A suction head moves up and down under a robot's gripper on two parallel guides. This part is one of them. Heights are from its lower end.

- Foot: a socket with a Ø20 bore, 30 mm deep. An M10 screw comes up through its floor and reaches 18 mm into the part.
- Bush: bronze, 60 mm long, bore about 19.95 once pressed in. It surrounds the part from 335 to 395 with the head down, and from 135 to 195 with it up.
- Above, a plate lies 595 mm from the lower end when the head is up.
- Side load: 175 N, acting 540 mm below the bush when the head is down.
- Dusty air, no regular oiling, several strokes a minute.
- Two per gripper, 800 a year.

With the head down, the side load bends the rod at the bush with 175 × 0.54 = 94.5 N m. On a diameter of 19.9 that is 122 MPa, well within shaft steel.

Dust between rod and bronze would score a soft surface, so the rod is cut from induction-hardened shafting. It is ground to 19.9 mm, which leaves about 0.05 mm in the bush.

A length of 420 mm keeps the rod 25 mm above the bush at its lowest point, so the full 60 mm always guide. At the top of the stroke it stays 175 mm below the plate above.

The lower end has an M10 thread 21 mm deep, more than the screw's 18, so the screw pulls the rod onto the socket's floor. The thread is tapped in the soft core. Both ends have 1 mm chamfers, so they do not scrape the bush during assembly.

The part in CadQuery (millimetres):

```python
"""Guide rod."""

import math
import cadquery as cq

LEAD = 1
RUNNING = 0.1  # comes off a rod in a pressed bush, which closes by half of it
GUIDE_D = 20
GUIDE_LENGTH = 420

d, depth, pitch, angle = 10, 21, 1.5, 140
rough = d - pitch
drill = depth + 3 * pitch
r, core = d / 2, rough / 2
point = math.tan(math.radians(90 - angle / 2))

tapped = (
    cq.Workplane("XZ")
    .polyline([(0, 0), (r, 0), (r, depth), (core, depth), (core, drill), (0, drill + core * point)])
    .close()
    .revolve(360, (0, 0, 0), (0, 1, 0))
)

result = (
    cq.Workplane("XY")
    .circle((GUIDE_D - RUNNING) / 2)
    .extrude(GUIDE_LENGTH)
    .faces("<Z or >Z")
    .edges()
    .chamfer(LEAD)
    .cut(tapped)
)
```
